A small cable box rides on a robot's carriage and needs a bottom that also fixes it there. The box is a tube, 58 × 60 mm outside, standing on end, with an M4 thread 14 mm deep in each corner, 24 mm and 25 mm from its centre. It stands on a flat aluminium plate with two M4 threads, 10 mm deep and 22 mm apart across the 58 mm width. Seen from above, with that width running left to right, their midpoint lies 4 mm to the right of the box's centre and 6 mm to the back, along the 60 mm side. Box and cables weigh less than 1 kg, and the carriage can brake at 8 m/s². The box is opened from the top for wiring. 200 a year, indoors.

Two sets of screws meet here from opposite sides. The corner screws come from below into the box, so their heads are countersunk and the foot lies flat on the carriage plate. The two screws into the plate go in from above, inside the open box, through plain 4.5 mm holes.

The load is tiny, at most 8 N at mid-height, so thickness follows the screws. With 7 mm, an M4×20 reaches 13 mm into the 14 mm corner threads, and an M4×16 reaches 9 mm into the plate's 10 mm. Both are stock lengths, and neither bottoms. About 4.8 mm remains under the countersinks.

The outline is the box's own, 58 × 60 mm with 2.5 mm corners, so nothing stands out to catch a cable. A flat plate with six holes is quickly milled from 6061 bar, and paint finishes it.

CAD program (build123d, mm):

```python
"""Junction box foot, drawn upside down: z = 0 meets the box, and z = 7 lies on the carriage plate.
It is turned over about Y into place, so +x here is left as seen from above; +y is the back."""

from collections import namedtuple
from build123d import *

UP = (0, 0, 1)
DOWN = (0, 0, -1)
RIGHT = (1, 0, 0)
LEFT = (-1, 0, 0)
SIDES = (1, -1)
LEAD_IN = 0.5
SLIP = 0.02
X_W = 145
X_SLIDER_Z = 117
X_MOUNT_X, X_MOUNT_Y = 64, 54
PLATE_T = 19
PLATE_SPARE_Y, PLATE_SIDE_Z = (-33, 17), 124
PLATE_TRACK_Y = (-33, 8)
FOOT_BOLTS = [(a * 50, y) for a in SIDES for y in (83, 121)]
FOOT_PINS = [(a * 62, 102) for a in SIDES]
BOX_W = 58
BOX_L = 60
BOX_SCREW_IN = 5
LID_T = 7
JUNCTION_AT = (-43, -6)
COARSE = {3: 0.5, 4: 0.7, 5: 0.8, 6: 1, 8: 1.25}
CLEARANCE = {3: 3.4, 4: 4.5, 5: 5.5, 6: 6.6, 8: 9}
COUNTERBORE = {3: 6.5, 4: 8, 5: 10, 8: 14}
DRILL_POINT = 0.182  # height of a 140 degree point over its diameter
Holes = namedtuple("Holes", "kind d points into depth through bore sink pitch pilot", defaults=(True, None, None, None, None))


def for_screws(m, points, into, depth, bore=0, sink=False):
    """Clearance holes for M screws, plain, counterbored so deep, or countersunk."""
    return Holes("drill", CLEARANCE[m], points, into, depth, True, (COUNTERBORE[m], bore) if bore else None, 2.24 * m if sink else None)


def tapped(m, points, into, depth, through=False, pitch=None, pilot=None):
    pitch = pitch or COARSE[m]
    return Holes("tap", m, points, into, depth, through, pitch=pitch, pilot=depth if through else pilot or depth + 3 * pitch)


def reamed(d, points, into, depth, through=False, pilot=None):
    return Holes("ream", d, points, into, depth, through, pilot=depth if through else pilot or depth + 1)


def pilot_d(holes):
    return {"drill": holes.d, "tap": round(holes.d - (holes.pitch or 0) + 0.01, 1), "ream": round(holes.d - 0.2, 1)}[holes.kind]


def outline(points, radius=0, mirrored=False):
    """A closed outline as a sketch of its own; a point's third number is its own corner radius."""
    if mirrored:
        points = [*points, *[(-p[0], *p[1:]) for p in reversed(points)]]
    if sum(a[0] * b[1] - a[1] * b[0] for a, b in zip(points, [*points[1:], points[0]])) < 0:
        points = points[::-1]
    with BuildSketch() as sketch:
        Polygon(*[p[:2] for p in points], align=None)
        for size in {p[2] if len(p) > 2 else radius for p in points} - {0}:
            corners = [Vector(p[:2]) for p in points if (p[2] if len(p) > 2 else radius) == size]
            fillet([v for v in sketch.vertices() if any((Vector(v) - c).length < 1e-6 for c in corners)], size)
    return sketch.sketch


def half_section(points):
    """(radius, z) points, ready to revolve about Z."""
    return Plane.XZ * outline(points)


def hole_form(holes):
    r, pilot, depth = holes.d / 2, pilot_d(holes) / 2, holes.pilot or holes.depth
    mouth = [(r, 0)]
    if holes.bore:
        mouth = [(holes.bore[0] / 2, 0), (holes.bore[0] / 2, -holes.bore[1]), (r, -holes.bore[1])]
    if holes.sink or holes.kind == "ream":
        wide = (holes.sink or holes.d + 2 * LEAD_IN) / 2
        mouth = [(wide, 0), (r, r - wide)]
    floor = [(0, -holes.depth)]
    if not holes.through:
        floor = [(pilot, -holes.depth), (pilot, -depth)] * (pilot < r) + [(0, -depth - 2 * pilot * DRILL_POINT)]
    with BuildPart() as form:
        revolve(half_section([(0, 0), *mouth, (r, -holes.depth), *floor]), Axis.Z)
    return form.part


def cut_holes(table):
    for holes in table.values():
        form = hole_form(holes)
        with Locations(*[Plane(p, z_dir=-Vector(holes.into)) for p in holes.points]):
            add(form, mode=Mode.SUBTRACT)


PLATE_HOLES = {
    "slider screws": for_screws(8, [(a * X_MOUNT_X, b * X_MOUNT_Y, PLATE_T) for a in SIDES for b in SIDES], DOWN, PLATE_T, bore=8.5),
    "slider pin": reamed(8 + SLIP, [(X_MOUNT_X, 0, PLATE_T)], DOWN, PLATE_T, True),
    "bracket bolts": tapped(8, [(x, y, PLATE_T) for x, y in FOOT_BOLTS], DOWN, PLATE_T, True),
    "bracket pins": reamed(8 - SLIP, [(x, y, PLATE_T) for x, y in FOOT_PINS], DOWN, 11),
    "junction box": tapped(4, [(JUNCTION_AT[0] + 4 + s * 11, 0, PLATE_T) for s in SIDES], DOWN, 10),
    "track bracket": tapped(5, [(-X_W / 2, y, PLATE_SIDE_Z - X_SLIDER_Z) for y in PLATE_TRACK_Y], RIGHT, 10),
    "spare": tapped(5, [(X_W / 2, y, PLATE_SIDE_Z - X_SLIDER_Z) for y in PLATE_SPARE_Y], LEFT, 10),
}


def box_corners(z, at=(0, 0)):
    return [(at[0] + a * (BOX_W / 2 - BOX_SCREW_IN), at[1] + b * (BOX_L / 2 - BOX_SCREW_IN), z) for a in SIDES for b in SIDES]


def box_outline():
    return outline([(BOX_W / 2, -BOX_L / 2), (BOX_W / 2, BOX_L / 2)], 2.5, True)


LID_SCREWS = for_screws(4, box_corners(LID_T), DOWN, LID_T, sink=True)
JUNCTION_FOOT_HOLES = {"screws": LID_SCREWS, "plate screws": for_screws(4, [(JUNCTION_AT[0] - x, y - JUNCTION_AT[1], 0) for x, y, _ in PLATE_HOLES["junction box"].points], UP, LID_T)}
table = JUNCTION_FOOT_HOLES

with BuildPart() as part:
    extrude(box_outline(), amount=LID_T)
    cut_holes(table)

result = part.part
```
